- Carries three magnetic sensors beside a motor's rotor, and the five leads that serve them.
- Datum: the motor's axis, with the middle sensor at 0 degrees.
- Sensors: at 30.6 mm radius, at -30, 0 and 30 degrees. Each case is 4.1 mm wide along the ring and hangs under the board on three 0.4 mm square legs, 1.27 mm apart.
- Support: three plastic fins under the sensors' angles, from 31.5 to 40.5 mm radius, with 1.5 mm pegs at 38.5 mm, at -30 and 30 degrees.
- The rotor slides through a 29 mm radius during fitting and must not touch.
- A power board begins at 41 mm radius, 0.9 mm lower.
- Leads: 30 AWG, 0.8 mm over the jacket, lying flat. A pull must not reach the solder.
- Supply: 5 V, 20 mA.
- 5,000 a year.

A short arc is enough, since the outer sensors end about 34 degrees from the middle; the board spans 36 degrees each way. It runs from 29.4 to 40.5 mm radius, which keeps it 0.4 mm back from the rotor's path and 0.5 mm inside the power board. At 5 V and 20 mA, two-layer FR4 of 1 mm will do.

Two 1.6 mm holes fit the carrier's pegs and set the sensors' timing. The sensor legs measure 0.57 mm across their corners and go through 0.75 mm holes.

The five lead holes stand in a radial row between the middle sensor and its neighbour, 1.8 mm apart, so the leads run off side by side along the arc. About 8 mm on, two slots of 3 by 1 mm let a lacing hold the jackets down, which keeps a pull away from the joints.

The model, in FreeCAD:

```python
"""Hall board."""

import FreeCAD as App
import Part
from FreeCAD import Vector

BORE_D = 58  # 0.5 of air gap to the rotor of 57
TEETH = 24
TOOTH_ANGLE = 360 / TEETH
PEG_HOLE = 1.6
HALL_PEG_AT = 38.5
SENSOR_LEAD_D = 0.8
BOARD_SPAN = 72
BOARD_IN, BOARD_OUT, BOARD_T, BOARD_CORNER = BORE_D / 2 + 0.4, 40.5, 1, 1  # clear of a rotor that slides along the teeth
HALL_AT, HALL_STEP = 30.6, 2 * TOOTH_ANGLE  # 60 electrical degrees; the middle latch is turned round
HALL_PITCH = 1.27
HALL_HOLE = 0.75
EYES, EYE_AT, EYE_ANGLE, EYE_PITCH, EYE_HOLE = 5, 35, 7.5, 1.8, 0.6  # for the sensor leads
LACE_SLOT_W = 1
LACE_SLOT_L = 3
SENSOR_LACE_AT = (8.2, 0.8)


def pos(x, y):
    return App.Placement(Vector(x, y, 0), App.Rotation())


def turn(angle):
    return App.Placement(Vector(0, 0, 0), App.Rotation(Vector(0, 0, 1), angle))


def polar(radius, angle):
    return turn(angle).multVec(Vector(radius, 0, 0))


def sector(inner, outer, span, corner, height):
    a, b, c = [polar(inner, angle) for angle in (-span / 2, 0, span / 2)]
    d, e, f = [polar(outer, angle) for angle in (-span / 2, 0, span / 2)]
    outline = Part.Wire([
        Part.Arc(a, b, c).toShape(),
        Part.makeLine(c, f),
        Part.Arc(f, e, d).toShape(),
        Part.makeLine(d, a),
    ])
    solid = Part.Face(outline).extrude(Vector(0, 0, height))
    corners = [edge for edge in solid.Edges if edge.BoundBox.ZLength > height / 2]
    return solid.makeFillet(corner, corners)


def slot(length, width, height):
    x, r = (length - width) / 2, width / 2
    outline = Part.Wire([
        Part.makeLine(Vector(-x, -r, 0), Vector(x, -r, 0)),
        Part.Arc(Vector(x, -r, 0), Vector(x + r, 0, 0), Vector(x, r, 0)).toShape(),
        Part.makeLine(Vector(x, r, 0), Vector(-x, r, 0)),
        Part.Arc(Vector(-x, r, 0), Vector(-x - r, 0, 0), Vector(-x, -r, 0)).toShape(),
    ])
    return Part.Face(outline).extrude(Vector(0, 0, height))


def lace_slots(place, count, diameter):
    """The two slots beside a row of leads that runs along the place's +X."""
    return [place * pos(0, way * (count * diameter + LACE_SLOT_W) / 2) for way in (-1, 1)]


HALL_PLACES = [turn(k * HALL_STEP) * pos(HALL_AT, 0) * turn(0 if k else 180) for k in (-1, 0, 1)]
EYE_ROW = turn(EYE_ANGLE) * pos(EYE_AT, 0) * turn(90)
EYE_PLACES = [EYE_ROW * pos(0, (EYES // 2 - k) * EYE_PITCH) for k in range(EYES)]
SENSOR_LACE = EYE_ROW * pos(*SENSOR_LACE_AT)
PEG_PLACES = [polar(HALL_PEG_AT, way * HALL_STEP) for way in (-1, 1)]


def board_outline():
    arc = sector(BOARD_IN, BOARD_OUT, BOARD_SPAN, BOARD_CORNER, BOARD_T)
    lace = slot(LACE_SLOT_L, LACE_SLOT_W, BOARD_T)
    return arc.cut([lace.transformed(place.toMatrix())
                    for place in lace_slots(SENSOR_LACE, EYES, SENSOR_LEAD_D)])


holes = []
for place in HALL_PLACES:
    for k in (-1, 0, 1):
        holes.append(Part.makeCylinder(HALL_HOLE / 2, BOARD_T, place.multVec(Vector(0, k * HALL_PITCH, 0))))
for place in EYE_PLACES:
    holes.append(Part.makeCylinder(EYE_HOLE / 2, BOARD_T, place.Base))
for point in PEG_PLACES:
    holes.append(Part.makeCylinder(PEG_HOLE / 2, BOARD_T, point))

result = board_outline().cut(holes)
Part.show(result)
```
